We need the top frame of a firefighting robot's sealed steel hull, 120 a year. The hull's walls are 6 mm thick, 486 mm wide and 1,173 long outside. Measure x from the middle, y from the front wall's outer face and z from the walls' top edge.

- A 3 mm lid on a soft gasket closes the hull. Equipment trays 412 wide must pass through the opening.
- The water cannon's support needs M8 threads at x ±229, y 286, 390, 494 and 598; the pipework needs them at x ±229, y 1,014 and 1,118.
- A 2 mm sheet hood slips over the outside. Its side walls are 508 apart inside, its nose's inner face is at y −7, and its tail's inner face is at y 1,181. M6 screws enter at z 6: at y 208, 588 and 748 on each side, and at x ±205 in the tail.

The cannon pushes back with up to 2.3 kN horizontally, 491 above your top face. It gets wet.

The frame has to be a gasket seat, a thread carrier and a stiffener at once, so I cut it in one piece from 12 mm S235, which welds straight onto the walls. Twelve millimetres gives the M8 threads 1.5 diameters and leaves 3 mm above and below an M6 thread in the edge.

A width of 39 leaves a 428 mm opening for the trays. The given M8 positions lie on a 104 mm pitch, so I carry that pitch along both sides and add four screws at each end: 30 in all, to press the gasket evenly. The recoil pulls the worst cannon screw with 2,300 × 491 × 156 / 108,160 = 1.6 kN, or 45 MPa in an M8.

The outline stays about 1 mm inside the hood's sides and tail, and 2 mm inside its nose. Pads 30 long stand 0.9 proud at the eight hood screws, so the sheet bears only where it is clamped. Threads are cut after welding, when the frame has stopped moving. The M8 threads open into the hull, so each of the 30 screws gets fresh anaerobic threadlocker whenever it goes in, to keep water from following it past the gasket. S235 rusts, so the frame is painted with the hull, its threads plugged.

The model, in CadQuery:

```python
"""Hull rim. Here y = 0 lies 628 behind the front wall's outer face, and -y points to the front; z = 0 is the walls' top edge."""

from math import radians, tan
import cadquery as cq

SIDES = (1, -1)  # left, right
UP = (0, 0, 1)
AHEAD = (0, -1, 0)
RIM_X, RIM_FRONT, RIM_REAR, RIM_T, RIM_W = 253, -633, 552, 12, 39
RIM_PAD, RIM_PAD_L = 0.9, 30  # the hood bears on the rim only at its screws, where its sheet can spring
LID_SCREW_X, LID_SCREW_PITCH = 229, 104
LID_SCREWS = [(s * LID_SCREW_X, -550 + LID_SCREW_PITCH * k) for s in SIDES for k in range(11)] + [(s * x, y) for s in SIDES for x in (57, 170) for y in (-611, 529)]
FLANK_SCREWS = (-420, -40, 120)
TAIL_SCREW_X = 205
LID_THREAD = 8
HOOD_THREAD, HOOD_TAP_DRILL, HOOD_TAP_DEPTH, HOOD_DRILL_DEPTH = 6, 5, 12, 15  # drill depth: of the full diameter


def rim_block(inset, r):
    return (
        cq.Workplane("XY", origin=(0, (RIM_FRONT + RIM_REAR) / 2, 0))
        .rect(2 * (RIM_X - inset), RIM_REAR - RIM_FRONT - 2 * inset)
        .extrude(RIM_T)
        .edges("|Z")
        .fillet(r)
    )


HOOD_HOLES = [
    *(cq.Plane(origin=(s * (RIM_X + RIM_PAD), y, RIM_T / 2), xDir=UP, normal=(-s, 0, 0)) for s in SIDES for y in FLANK_SCREWS),
    *(cq.Plane(origin=(s * TAIL_SCREW_X, RIM_REAR + RIM_PAD, RIM_T / 2), xDir=UP, normal=AHEAD) for s in SIDES),
]

# Drilled holes with their points; threads are plain at the major diameter.
hood_hole = (
    cq.Workplane("XZ")
    .polyline([
        (0, 0),
        (HOOD_THREAD / 2, 0),
        (HOOD_THREAD / 2, HOOD_TAP_DEPTH),
        (HOOD_TAP_DRILL / 2, HOOD_TAP_DEPTH),
        (HOOD_TAP_DRILL / 2, HOOD_DRILL_DEPTH),
        (0, HOOD_DRILL_DEPTH + HOOD_TAP_DRILL / 2 / tan(radians(59))),
    ])
    .close()
    .revolve(360, (0, 0), (0, 1))
)

rim = rim_block(0, 6).cut(rim_block(RIM_W, 12))
for plane in HOOD_HOLES:
    rim = rim.union(cq.Workplane(plane).box(RIM_T, RIM_PAD_L, 2 * RIM_PAD, centered=(True, True, False)))
for plane in HOOD_HOLES:
    rim = rim.cut(cq.Workplane(obj=hood_hole.val().moved(cq.Location(plane))))
rim = rim.cut(cq.Workplane("XY").pushPoints(LID_SCREWS).circle(LID_THREAD / 2).extrude(RIM_T))

result = rim
```
